A guide robot needs a deck, two a year, to carry its torso and computer indoors; the torso weighs about 5 kg, and a person may pull it with 50 N, 230 mm above the deck. Measured from the deck's centre with y to the front, four 20 mm square posts with M5 end threads stand below at 226 mm radius, at 30, 150, 210 and 330 degrees, and M4 screws from above hold the torso's feet at (±88, ±34) and (±187, ±15) and a battery strap at (-89, -109) and (-125, -147). The computer, 105 mm square and 1.5 kg, is centred on (80, -140) with M3 threads in its base on an 86 mm square, a USB hub has M3 threads at (168, -117) and (168, -67), and a 60 mm grommet for leads sits at the centre.

Everything here bolts on at one level, so the deck is a plain disc, laser cut from 5052-H32 sheet without a bend. Its radius of 240 mm follows from the posts and the computer, whose outer corners lie 236 and 234 mm from the centre.

The thickness, 4.76 mm, comes from the screws. The M4 holes for feet and strap are tapped straight into the plate, which gives 4.76 / 0.7 = 6.8 turns of thread and saves loose nuts underneath. The pull asks little of them: 50 N x 230 mm = 11.5 N m, and over the inner feet alone, 68 mm apart with two screws a row, that is 85 N a screw. The price is mass, about 2.3 kg.

The computer and hub have their own threads, so they get 3.4 mm clearance holes and screws from below. The posts get 5.5 mm holes. One more M4 hole is spare.

The model, in build123d:

```python
"""Upper deck."""

import math
from build123d import *

CLEAR = {2: 2.4, 2.5: 2.9, 3: 3.4, 4: 4.5, 5: 5.5}
DECK_R, DECK_T = 240, 4.76
LONG_POST_AT, LONG_POST_ANGLES = 226, (30, 150, 210, 330)
CABLE_HOLE = 60
STRAP_FOOT = 10.5
COMPUTER_AT = (80, -140)
COMPUTER_SCREW = 43
DECK_SPARE = (-105, -196)  # a screw in a spare fixing hole
PACK, PACK_AT, PACK_TURN, PACK_STRAP_Y = (32, 135, 45), (-135, -102), 47, -38
USB_HUB_AT = (168, -92)
USB_HUB_SCREW = 25
SIDE_FOOT_SCREW = (88, 34)
STRUT_FOOT_SCREW = (187, 15)
ADAPTER_SCREW = 16


def turned(point, angle):
    c, s = math.cos(math.radians(angle)), math.sin(math.radians(angle))
    return point[0] * c - point[1] * s, point[0] * s + point[1] * c


def pair(*points):
    """The points and their mirror images."""
    return [(side * u, v) for u, v in points for side in (-1, 1)]


def four(u, v):
    return pair((u, -v), (u, v))


def moved(points, by, angle=0):
    return [(by[0] + u, by[1] + v) for u, v in (turned(p, angle) for p in points)]


def ring(points, angles):
    return [turned(p, a) for a in angles for p in points]


def strap_screws(size, y):
    return pair((size[0] / 2 + STRAP_FOOT, y))


def holes(points, d):
    with Locations(*points):
        Circle(d / 2, mode=Mode.SUBTRACT)


LONG_POSTS = ring([(LONG_POST_AT, 0)], LONG_POST_ANGLES)
COMPUTER_SCREWS = four(COMPUTER_SCREW, COMPUTER_SCREW)
USB_HUB_SCREWS, ADAPTER_SCREWS = ([(0, -y), (0, y)] for y in (USB_HUB_SCREW, ADAPTER_SCREW))
PACK_SCREWS = moved(strap_screws(PACK, PACK_STRAP_Y), PACK_AT, PACK_TURN)

with BuildPart() as deck:
    with BuildSketch():
        Circle(DECK_R)
        holes([(0, 0)], CABLE_HOLE)
        holes(LONG_POSTS, CLEAR[5])
        holes(four(*SIDE_FOOT_SCREW) + four(*STRUT_FOOT_SCREW) + PACK_SCREWS + [DECK_SPARE], 4)
        holes(moved(COMPUTER_SCREWS, COMPUTER_AT) + moved(USB_HUB_SCREWS, USB_HUB_AT), CLEAR[3])
    extrude(amount=DECK_T)

result = deck.part
```
